Cover the air intake at the rear of a small 230 V pressure washer. Cooling air comes in here and enters the motor's fan through a round eye 32 mm across, 6 mm below your part's axis.

It mounts against the shell's end wall, which is flat from 12 to 97 mm above the ground and slopes away above that. The wall has a round opening on the intake's axis, 58 mm across in its upper half and 54 mm in its lower half. The intake's axis is 54 mm above the ground, so the part has to stay under 108 mm across. Two 3.5 × 13 mm tapping screws go into the wall 34 mm above and below the axis; about 10 mm of each should bite.

Fingers must not reach the fan, and the part must not choke the air. Nothing presses on it except knocks when the washer is carried or tips over. It stands outdoors beside wet work. We need 20 a year.

The fan's eye has an area of π × 16² = 804 mm², so the grille should offer about as much. Twelve radial slots, 20 × 3.5 mm, give about 800 mm², and 3.5 mm is too narrow for a finger.

I shape the part as a cup, 94 mm across and 24 mm long, so that air from all the slots can gather before it enters the eye. A lip at the open end brings it to 97 mm, which leaves 5.5 mm above the ground. The wall is 2.5 mm thick. Twenty-eight ribs wrap the outer corner, the place that takes the knocks.

Two 11 mm posts carry the screws. Their heads sit at the bottom of 7.5 mm wells on 3 mm of material, so 10 mm of each screw reaches the wall. Printing in PA12 suits 20 a year and makes ribs, slots and wells without any tool.

With the grille alone, a splash could fly straight through the slots and the wall's opening into the fan's eye, with 230 V behind it. So a closed disc stands inside, 66 mm across and 2 mm thick, carried by the posts 9 mm from the wall, with the screw wells left open. The slots end 60 mm across and the opening is 58 mm at most, so no straight way leads past the disc. The air passes round the disc's edge, and the way in under it, at the opening's mean width of 56 mm, is π × 56 × 9 = 1,583 mm², or about 1,385 mm² less the posts, so the slots stay the narrowest place.

The rim also overhangs the flat wall. At the bottom that leaves a gap 2.5 mm high inside the cup, where water drains out. At the top the rim stands 5.5 mm above the flat, and rain off the shell's slope would run in behind it, so a bead of silicone, about 45 mm long, closes that gap when the cap is fitted. The bead has to be cut before the cap can come off.

The model, in CadQuery:

```python
"""Fan cap. A ribbed cup along z, open at z = 0, with a grille in its end and a splash disc behind the grille.
z = 0 lies on the shell's end wall and z points away from it; x points up, and the intake's axis is x = y = 0."""

import cadquery as cq

SHELL_WALL = 2.5
GRILLE_R, GRILLE_SLOTS, GRILLE_SLOT = 20, 12, (20, 3.5)
FAN_CAP_D = 94
FAN_CAP_LENGTH = 24
FAN_CAP_RIBS = 28
FAN_CAP_SCREW = 34
FAN_CAP_LIP = (1.5, 3)  # at fitting, silicone closes the gap behind its top
SPLASH_DISC = (66, 2)
SPLASH_DISC_Z = 9

TAPPING_CLEAR = 3.9

r, (lip, lip_width) = FAN_CAP_D / 2, FAN_CAP_LIP
cap = (
    cq.Workplane("XZ")
    .polyline([
        (r + lip, 0),
        (r + lip, lip_width),
        (r, lip_width + lip),
        (r, FAN_CAP_LENGTH - 8),
        (r - 6, FAN_CAP_LENGTH - 2),
        (0, FAN_CAP_LENGTH - 2),
        (0, FAN_CAP_LENGTH - 2 - SHELL_WALL),
        (r - 7, FAN_CAP_LENGTH - 2 - SHELL_WALL),
        (r - SHELL_WALL, FAN_CAP_LENGTH - 9),
        (r - SHELL_WALL, 0),
    ])
    .close()
    .revolve(360, (0, 0, 0), (0, 1, 0))
)

rib = (
    cq.Workplane("XZ")
    .moveTo(r - 1.2, FAN_CAP_LENGTH - 9)
    .lineTo(r + 0.6, FAN_CAP_LENGTH - 9)
    .lineTo(r + 0.6, FAN_CAP_LENGTH - 5)
    .tangentArcPoint((-5, 5))
    .lineTo(r - 11, FAN_CAP_LENGTH)
    .lineTo(r - 11, FAN_CAP_LENGTH - 3)
    .lineTo(r - 6.5, FAN_CAP_LENGTH - 3)
    .close()
    .extrude(2.5, both=True)
)
for k in range(FAN_CAP_RIBS):
    cap = cap.union(rib.rotate((0, 0, 0), (0, 0, 1), 360 / FAN_CAP_RIBS * k))

slots = (
    cq.Workplane("XY")
    .polarArray(GRILLE_R, 0, 360, GRILLE_SLOTS)
    .slot2D(*GRILLE_SLOT)
    .extrude(FAN_CAP_LENGTH)
)
cap = cap.cut(slots)

# after the slots, so that it stays closed, and before the screw wells, so that they stay open
disc_d, disc_thickness = SPLASH_DISC
cap = cap.union(cq.Workplane("XY", origin=(0, 0, SPLASH_DISC_Z)).circle(disc_d / 2).extrude(disc_thickness))

screws = [(-FAN_CAP_SCREW, 0), (FAN_CAP_SCREW, 0)]
posts = cq.Workplane("XY").pushPoints(screws).circle(11 / 2).extrude(FAN_CAP_LENGTH - 3)
wells = cq.Workplane("XY", origin=(0, 0, 3)).pushPoints(screws).circle(7.5 / 2).extrude(FAN_CAP_LENGTH)
holes = cq.Workplane("XY").pushPoints(screws).circle(TAPPING_CLEAR / 2).extrude(3)

result = cap.union(posts).cut(wells).cut(holes)
```
